An electric cylinder lifts a floor grinder's head by pulling on a fork. A pair of these lugs ties the cylinder's eye to the fork's cross tube, a 60 × 60 mm steel tube. Taking the tube's centre as datum, the 25 mm eye pin lies 25 mm forward and 68 mm up; the eye is 41.4 mm wide and sits between the two lugs. The cylinder pulls with up to 15 kN, shared by both. Seen from the tube, the pull points backward and up at 43 degrees with the head down, and turns to straight up as the fork rises. The site is dusty, and 200 lugs are needed a year.

Each lug takes 7.5 kN in its own plane, so a flat plate does the job. It is 15 mm S355, laser cut and welded to the tube. The pin holes of both lugs are reamed in line afterwards, because welding would shift them.

Pressure in the hole is 7,500 / (25 × 15) = 20 MPa. About 26 mm of metal lies ahead of the hole along the pull, so tear-out shear is 7,500 / (2 × 26 × 15) = 10 MPa.

The foot is stepped: it sits on the tube's top and reaches 50 mm down its back. The pull has an upward part and, with the head down, a backward part of similar size. With two seats at right angles, each part is also carried in shear by one of the welds. The outer corners are rounded, up to 30 mm near the eye.

The model, in FreeCAD:

```python
"""Fork lug, drawn from the side: x points backward, y up, and the cross tube's centre lies at (-185, 410)."""

import math

import FreeCAD as App
import Part
from FreeCAD import Vector

PIVOT = (20, 410)
CROSS_TUBE, CROSS_Y = (60, 60, 5, 8), -185
EYE = (-210, 478)
EYE_D = 25
EYE_LUG = (21, 15)


def outline(points):
    """A face through (x, y) or (x, y, corner radius)."""
    corners = [Vector(p[0], p[1], 0) for p in points]
    edges, ends = [], []
    for i, (x, y, *radius) in enumerate(points):
        corner = corners[i]
        if not radius:
            ends.append((corner, corner, None))
            continue
        r = radius[0]
        to_last = (corners[i - 1] - corner).normalize()
        to_next = (corners[(i + 1) % len(corners)] - corner).normalize()
        half = to_last.getAngle(to_next) / 2
        inward = (to_last + to_next).normalize()
        start = corner + to_last * (r / math.tan(half))
        end = corner + to_next * (r / math.tan(half))
        middle = corner + inward * (r / math.sin(half) - r)
        ends.append((start, end, Part.Arc(start, middle, end)))
    for i, (start, end, arc) in enumerate(ends):
        edges.append(Part.LineSegment(ends[i - 1][1], start).toShape())
        if arc:
            edges.append(arc.toShape())
    return Part.Face(Part.Wire(edges))


def plate(points, thickness):
    return outline(points).extrude(Vector(0, 0, thickness))


(y, z), top, back = EYE, PIVOT[1] + CROSS_TUBE[1] / 2, CROSS_Y + CROSS_TUBE[0] / 2
lug = plate([(y - 36, top, 8), (back, top), (back, top - 50), (back + 32, top - 50, 8), (back + 32, top - 10, 20), (y + 8, z + 52, 30), (y - 36, z + 14, 30)], EYE_LUG[1])
lug = lug.cut(Part.makeCylinder(EYE_D / 2, EYE_LUG[1], Vector(y, z, 0)))

result = lug
Part.show(result)
```
